Two of these, bolted to either side of a hub, drive a rubber track by pushing on the ends of its cleats. Design one.

- Datum: the shaft's axis and the hub's flange face. The flange is 106 mm across, with a spigot 83.8 mm in diameter and 4 mm long, and twelve M4 threads right through it on a 48 mm radius, every other one for each half.
- The belt is 3.3 mm thick, with its cords in the middle. Its edge lies 15 mm from the datum face.
- Cleats: pitch 45.8 mm at the cords, twelve to a turn, 24 mm long and standing 12.7 mm above the belt. Beside the belt they reach down to the level of its inner face, and narrow over the last 5 mm to a rounded foot 19 mm long. Their ends reach 25 mm from the face.
- On one side a round cover, 106 mm across and 3 mm thick, lies under the screw heads and must not stand out.
- Peak torque is 40 N·m, shared by the two halves.
- Mud, grit and water; no lubrication. 400 a year.

Twelve pitches of 45.8 mm put the cords on a radius of 87.5 mm, so the belt's inner face, half its thickness lower, runs on 85.8 mm. That fixes the drum.

Cast nylon tube suits the duty: it runs dry against rubber and grit. At 400 a year I turn the profile and mill the pockets and holes, which spares a large mould.

The teeth begin 16 mm from the flange, 1 mm clear of the belt, and end at 26 mm, so 9 mm of each cleat end is driven. Pockets are 25.4 mm wide at the floor and flare outwards to let the cleat in and out; with its narrower foot, it has a little over 2 mm of play on each side. One half pushes with 40 / 0.0875 / 2 = 229 N. Even on a single tooth, about 20 mm thick at its root, that is only a few MPa.

The cover's seat lies 4.5 mm below the outer face, so the cover stays inside it; the screw heads stand 0.7 mm out. The face is dished by only 1 mm towards the cover, which leaves a recess 3.5 mm deep, and the cover's edge lies 0.5 mm inside that. A dish of 2 mm would leave 2.5 mm, and the edge would stand 0.5 mm out. Twelve 20 mm holes lighten the web.

CAD program (build123d, mm):

```python
"""Sprocket half."""

from functools import cache
from math import cos, radians, sin
from build123d import *

SPROCKET_R = 85.8
SPROCKET_TIP_R = 98
SPROCKET_W = 26
SPROCKET_TEETH = 12
SPROCKET_HOLE_R, SPROCKET_SEAT, HUB_R, HUB_SPIGOT_R, HUB_SCREW_R = 67.5, 21.5, 53, 42, 48
BELT_W = 42
HORN_GAP = 12
CLEAR = {3: 3.4, 4: 4.5, 5: 5.5, 6: 6.6, 8: 9}
UP = (0, 0, 1)
SIDES = (-1, 1)
BASE = (Align.CENTER, Align.CENTER, Align.MIN)


def polar(r, angle, centre=(0, 0)):
    return centre[0] + r * cos(radians(angle)), centre[1] + r * sin(radians(angle))


def circle_of(r, count, start=0, centre=(0, 0)):
    return [polar(r, start + 360 * k / count, centre) for k in range(count)]


def outline(*corners, plane=Plane.XY):
    """A sketch through corners (x, y) or (x, y, radius)."""
    with BuildSketch(plane) as sketch:
        flat = [c[:2] for c in corners]
        turn = sum(a[0] * b[1] - a[1] * b[0] for a, b in zip(flat, flat[1:] + flat[:1]))
        Polygon(*(flat if turn > 0 else flat[::-1]), align=None)
        for x, y, r in (c for c in corners if len(c) == 3):
            fillet(sketch.vertices().sort_by_distance((x, y, 0))[0], r)
    return sketch.sketch


def section(*corners):
    """The half section of a turned piece through corners (r, z) or (r, z, chamfer)."""
    points = []
    for k, corner in enumerate(corners):
        here = Vector(corner[:2])
        beside = [Vector(corners[(k + step) % len(corners)][:2]) for step in SIDES]
        points += [here + (p - here).normalized() * corner[2] for p in beside] if len(corner) == 3 else [here]
    return outline(*[(p.X, p.Y) for p in points], plane=Plane.XZ)


def drill(d, depth, spots, along=UP):
    """Holes that start at the spots; a spot without a height lies on z = 0."""
    with Locations(*[Plane(origin=Vector(p), z_dir=along) for p in spots]):
        Cylinder(d / 2, depth, align=BASE, mode=Mode.SUBTRACT)


@cache
def make_sprocket_half():
    tooth = BELT_W / 2 + 1 - HORN_GAP / 2
    with BuildPart() as half:
        revolve(section((HUB_SPIGOT_R, 0, 1.2), (SPROCKET_R, 0, 1.5), (SPROCKET_R, tooth), (SPROCKET_TIP_R, tooth, 1), (SPROCKET_TIP_R, SPROCKET_W, 1), (84, SPROCKET_W),
                        (HUB_R + 0.3, SPROCKET_W - 1), (HUB_R + 0.3, SPROCKET_SEAT), (HUB_SPIGOT_R, SPROCKET_SEAT)))
        with BuildSketch(Plane.XY.offset(tooth)):  # pockets for the ends of the cleats
            with PolarLocations(SPROCKET_R + 0.02, SPROCKET_TEETH):
                add(outline((0, -12.7, 4.5), (15, -18), (15, 18), (0, 12.7, 4.5)))
        extrude(amount=SPROCKET_W, mode=Mode.SUBTRACT)
        drill(20, SPROCKET_W, circle_of(SPROCKET_HOLE_R, SPROCKET_TEETH))
        drill(CLEAR[4], SPROCKET_W, circle_of(HUB_SCREW_R, 6, 15))
    return half.part


result = make_sprocket_half()
```
